Where the spray arm of a car wash turns downward, its 32 mm pipe needs soft padding in two halves that meet in the plane of the bend; this is one half, and the other is its mirror image. The pipe bends by 69° on a centreline radius of 80 mm; measured from the corner of the centrelines, a joint housing 100 mm square, which stays still when the arm's leg turns, ends 111 mm before it, and a foam sleeve of 116 × 104 mm begins 150 mm after it. The padding takes light knocks from cars in spray and detergent, fitters must be able to remove it in a minute with hand tools, and 200 of this half are needed a year.

Routing from foam sheet needs no mould, and the shape allows it: the half is a flat band that follows the bend, worked from its two flat sides.

The band is 100 mm wide and 50 mm thick, so the closed pair is 100 mm square, like the housing beside it. A square-sided groove, 32.2 mm wide and 16.1 mm deep, takes half of the pipe and leaves 34 mm of foam on every side. The outer edges are rounded by 12 mm, so that nothing catches.

It starts 2 mm clear of the housing, since the padding turns with the leg and would otherwise rub, and runs up to the sleeve. There are no screw holes: two nylon ties round both halves hold them, and cutting the ties frees them.

The part in CadQuery (millimetres):

```python
"""Elbow wrap. One of the two halves of the elbow's padding; it comes off when two ties are cut."""

import math
import cadquery as cq

SIDES = (-1, 1)  # inside and outside of the bend
PIPE_Z = 2450
LEG_D = 32
LEG_R = 80
LEG_X = 1425
LEG_SLANT = 21
KNEE_Z = 1555
SLANT_L = (PIPE_Z - KNEE_Z) / math.cos(math.radians(LEG_SLANT))
ELBOW_X = LEG_X - SLANT_L * math.sin(math.radians(LEG_SLANT))
SLEEVE_START = 150
WRAP_W, WRAP_T, WRAP_EDGE = 100, 50, 12
WRAP_GROOVE = (LEG_D + 0.2, LEG_D / 2 + 0.1)
KNUCKLE = 770
HEAD_BACK = 200
WRAP_START = KNUCKLE + HEAD_BACK + 2
Y = cq.Vector(0, 1, 0)
Z = cq.Vector(0, 0, 1)
DOWN_SLANT = cq.Vector(math.sin(math.radians(LEG_SLANT)), 0, -math.cos(math.radians(LEG_SLANT)))


def elbow_band(width, height, beyond=0):
    """A band along the elbow, flat in XY about its corner."""
    way = cq.Vector(DOWN_SLANT.x, DOWN_SLANT.z, 0)
    start, end, out = cq.Vector(WRAP_START - ELBOW_X - beyond, 0, 0), way * (SLEEVE_START + beyond), Z.cross(way)
    knee = (Y + out) * (1 / (1 + Y.dot(out)))
    points = [
        start - Y * (width / 2),
        knee * (-width / 2),
        end - out * (width / 2),
        end + out * (width / 2),
        knee * (width / 2),
        start + Y * (width / 2),
    ]
    band = cq.Workplane("XY").polyline(points).close().extrude(height)
    for s in SIDES:
        corner = (knee * (s * width / 2)).toTuple()
        band = (
            band.edges("|Z")
            .edges(cq.selectors.NearestToPointSelector(corner))
            .fillet(LEG_R + s * width / 2)
        )
    return band


side = 1

wrap = (
    elbow_band(WRAP_W, WRAP_T, beyond=20)
    .faces(">Z")
    .edges()
    .fillet(WRAP_EDGE)
    .intersect(elbow_band(WRAP_W + 10, WRAP_T))
    .cut(elbow_band(*WRAP_GROOVE))
)
if side < 0:
    wrap = wrap.mirror("XZ")

result = wrap
```
